A moving table of about 10 kN, work included, runs on two linear rails along a welded bed. We need the seats between girder and rail: two in line on each girder, 240 a year.

Each line is 4640 mm long. Our mills take 2.5 m; the welded bed is milled on a hired machine. The girder top is 150 mm wide and not flat after welding. The rail is 34 mm wide, its underside 20 mm above the girder. M8 screws hold it at 160 mm pitch, the first 120 mm from each seat's end. The carriages hang down to 7 mm above the rail's underside. Cutting pushes sideways with up to 0.4 kN, and both rails must lie straight and parallel. An end stop takes two M10 screws 44 mm from the end, 20 mm to one side of the rail's centre line and 2 mm to the other. Oil mist and dust are present.

Rails need a straight seat that a welded girder can't offer, so the accuracy goes into a bar that is machined after welding. With two in line, each is an S235 bar of 2320 mm. The hired machine cuts them in place, and a single bar also fits our own mills.

The bar is 60 mm wide, leaving 13 mm on each side of the rail. It is milled to 20 mm under the rail. Along one side a shoulder stands 3 mm higher. The rail is pushed against it, which sets its line and takes side force toward it without relying on screw friction. At 3 mm it stays 4 mm clear of the carriages.

Fourteen M8 threads go right through, the first 120 mm from each end. That makes 240 mm over the joint, which still fits the 80 mm hole pitch of such a rail. The M10 stop holes are made at both ends, and one piece then serves in all four places. The seat stays bare and oiled, since paint would spoil it.

The model, in CadQuery:

```python
"""Y pad."""

import cadquery as cq

RAIL_W = 34  # size 35, flanged
PAD_W = 60
PAD_T = 20
SHOULDER_H = 3
Y_PAD_L = 2320
RAIL_PITCH = 160
STOP_INSET = 68
STOP_SCREWS = ((24, -20), (24, 2))

rail_screws = (Y_PAD_L - 170) // RAIL_PITCH + 1
stop_points = [
    (side * (Y_PAD_L / 2 - STOP_INSET + x), y) for x, y in STOP_SCREWS for side in (-1, 1)
]

shoulder = (
    cq.Workplane("XY")
    .box(Y_PAD_L, PAD_W / 2 - RAIL_W / 2, SHOULDER_H, centered=(True, False, False))
    .translate((0, RAIL_W / 2, PAD_T))
)

result = (
    cq.Workplane("XY")
    .box(Y_PAD_L, PAD_W, PAD_T, centered=(True, True, False))
    .union(shoulder)
    .faces(">Z")
    .workplane(origin=(0, 0, 0))
    .rarray(RAIL_PITCH, 1, rail_screws, 1)
    .hole(8)
    .faces(">Z")
    .workplane(origin=(0, 0, 0))
    .pushPoints(stop_points)
    .hole(10)
)
```
